A level sensor looks through the side of a vibratory bowl, and this upright joins its holder to the clamp arm of the stand, so that the sensor can be raised and swung until it faces the heap. The arm grips the upright's lower end in a slit bore of 20, 32 high; measured from the underside of that arm, the holder's slit bore of 12 is centred at 89 and is 22 high. A hand that leans on the sensor's outer corner can put 150 N down at 83 from the upright's axis. It works indoors in dry air, and the yearly need is 200.

Two clamps of different bore call for a stepped rod. I turn it from 6061 bar at 200 a year: 19.96 for the arm and 11.96 for the holder, each with 0.04 of play so that they slide when slack.

The step is at 74, only 4 below the holder. That keeps the thick section as long as possible, and if the holder's screw works loose the sensor sinks 4 and stops on the shoulder.

The thin pin decides the strength. The leaning hand bends it with 150 x 83 = 12,450 N mm, and with a section modulus of 168 mm³ that makes 74 MPa, well under the yield of 6061-T6, so steel isn't needed.

The pin ends at 112, which is 12 above the holder and lets the sensor be set higher. Both ends have 1 mm chamfers to lead the clamps on.

The part in CadQuery (millimetres):

```python
"""Sensor post."""

import cadquery as cq

ROD_D = 20
ROD_PLAY = 0.04
SENSOR_POST_H, SENSOR_SHOULDER, SENSOR_PIN = 112, 74, 12


def rod(d, height, edge=1):
    return cq.Workplane("XY").circle(d / 2).extrude(height).edges("%CIRCLE").chamfer(edge)


post = rod(ROD_D - ROD_PLAY, SENSOR_SHOULDER).union(rod(SENSOR_PIN - ROD_PLAY, SENSOR_POST_H))

result = post
```
